Nine M8 screws of class 12.9 clamp a cast aluminium robot housing to a reducer, with 24 kN each. Their heads, 13 mm across, would sink into the casting. Design what goes under them.

It lies on the floor of a round bore, 79 mm in diameter there. Measured from the bore's axis, the screws are on a 62 mm circle, evenly spaced, in 9 mm holes. In the same floor, flush with it, sits a shaft seal 47 mm in outside diameter, which must not be able to work its way out. A hub 30 mm in diameter turns in the middle. There is oil mist but no water. One per robot, 400 a year.

A head alone bears on 69 mm², so 24 kN would press the aluminium at 350 MPa, more than A356 stands. A flat steel ring 3 mm thick spreads each head over roughly 190 mm², allowing for the edges of the ring and the seal's bore, and brings that down to about 125 MPa. C45 is hard enough not to dish under the heads.

The outside is 78 mm, which drops freely into the 79 mm bore. The hole is 40 mm: it covers the seal's rim by 3.5 mm all round, so the seal is trapped, and still clears the turning hub by 5 mm. One ring instead of nine washers also can't leave a washer out. It is a flat outline with round holes, so it is laser cut, tumbled and blackened.

The model, in FreeCAD:

```python
"""Carrier ring. Spreads the heads of the elbow's carrier screws on the aluminium, and keeps the pinion's seal in"""

import math

import FreeCAD as App
import Part
from FreeCAD import Vector

UP = Vector(0, 0, 1)
M8_CLEAR = 9


def ring(circle, count, start=0):
    angles = [math.radians(start + 360 * k / count) for k in range(count)]
    return [Vector(circle / 2 * math.cos(a), circle / 2 * math.sin(a), 0) for a in angles]


SMALL_CIRCLE = 62
SMALL_COUNT = 9
PINION_SEAL_D = 47


def carrier_holes():
    return ring(SMALL_CIRCLE, SMALL_COUNT)


ELBOW_BORE = 80
CARRIER_RING_T = 3

washer = Part.makeCylinder(ELBOW_BORE / 2 - 1, CARRIER_RING_T, Vector(0, 0, 0), UP)
holes = [Part.makeCylinder(PINION_SEAL_D / 2 - 3.5, CARRIER_RING_T + 2, Vector(0, 0, -1), UP)]
for p in carrier_holes():
    holes.append(Part.makeCylinder(M8_CLEAR / 2, CARRIER_RING_T + 2, p - UP, UP))

result = washer.cut(holes)
Part.show(result)
```
